I need the pivot mount for a sprung wheel arm on an indoor service robot. It stands on a flat 5 mm steel base plate, which you may drill or tap anywhere under it. The pivot axis is level, 25 mm above the plate.

The arm is 38 mm wide over its bush flanges and has a round end of 12 mm radius about the pivot. It swings 3 degrees each way. The pin is 9.95 mm in diameter, with 45.2 mm between its head and its clip, and must not rattle. A crossbeam on the arm begins 23 mm behind the pivot axis, so stay clear of that.

When the motor pulls its hardest, the pin takes 190 N fore and aft with 120 N up or down. The wheel runs beside the arm, so one end of the pin can see up to 500 N. Somebody shoving the robot puts 80 N on it sideways. Dry hall, occasional wet mopping. 300 a year.

The mount has to hold a pin square across a 38 mm arm, within 45.2 mm overall. A U folded from 3 mm S235 does it in one piece: 44.8 mm outside and 38.8 mm inside, which leaves the arm 0.8 mm of play and the pin 0.4 mm.

It is laser-cut, bent and zinc plated against mop water. The two 10 mm pin holes are reamed in line after bending, since the bends would otherwise set their alignment.

The U is 40 mm long, so it ends 3 mm short of the crossbeam. If one ear takes all 80 N sideways, its root sees 80 × 22 / (40 × 3² / 6) = 29 MPa. The worst 500 N on one ear is 500 / (3 × 10) = 17 MPa in its hole.

Four 5.5 mm holes, 20 by 18 mm apart, take M5 screws into the base plate. Their heads lie on the flat between the bends, 7 mm below the arm's round end. The ears' upper corners are rounded to 8 mm.

The model, in build123d:

```python
"""Clevis."""

from itertools import cycle
from build123d import *

SHEET, PLATE = 3, 5  # light and heavy metalwork; every bend has an inner radius of one thickness
CLEAR = {3: 3.4, 4: 4.5, 5: 5.5, 6: 6.6}  # clearance holes
SIDES = (1, -1)  # left, right
LEFT = (1, 0, 0)


def grid(wide, deep, x=0, y=0):
    """The four corners of a rectangle about (x, y)."""
    return [(x + i * wide / 2, y + j * deep / 2) for i in SIDES for j in SIDES]


def facing(point, normal, across=None):
    """A place whose z axis is the normal."""
    return Location(Plane(origin=point, x_dir=across, z_dir=normal))


BASE_Z = 72
BASE_TOP = BASE_Z + PLATE
PIVOT_Z = 102
PIVOT_D = 10
PIVOT_BOSS_R = 12
CLEVIS_WIDTH, CLEVIS_LENGTH, CLEVIS_HOLES = 44.8, 40, grid(20, 18)


def folded(points, thickness, *radii):
    """The section of a bent sheet that lies to the left of a line through the points. The radii repeat from bend to bend."""
    points = [Vector(*p) for p in points]
    normals = [(b - a).normalized().rotate(Axis.Z, 90) for a, b in zip(points, points[1:])]
    far = [p + (m + n) * (thickness / (1 + m.dot(n))) for p, m, n in zip(points, [normals[0], *normals], [*normals, normals[-1]])]
    with BuildSketch() as section:
        Polygon(*points, *far[::-1], align=None)
        for near_corner, far_corner, m, n, radius in zip(points[1:], far[1:], normals, normals[1:], cycle(radii or [thickness])):
            outer, inner = (near_corner, far_corner) if m.cross(n).Z > 0 else (far_corner, near_corner)
            fillet(section.vertices().sort_by_distance(outer)[0], radius + thickness)
            fillet(section.vertices().sort_by_distance(inner)[0], radius)
    return section.sketch


half, pin_z = CLEVIS_WIDTH / 2, PIVOT_Z - BASE_TOP
with BuildPart() as clevis:
    with BuildSketch(Plane.XZ):
        add(folded([(-half, pin_z + PIVOT_BOSS_R), (-half, 0), (half, 0), (half, pin_z + PIVOT_BOSS_R)], SHEET))
    extrude(amount=CLEVIS_LENGTH / 2, both=True)
    fillet(clevis.edges().filter_by(Axis.X).group_by(Axis.Z)[-1], 8)
    with Locations(*CLEVIS_HOLES):
        Hole(CLEAR[5] / 2)
    with Locations(facing((0, 0, pin_z), LEFT)):
        Hole(PIVOT_D / 2)

result = clevis.part
```
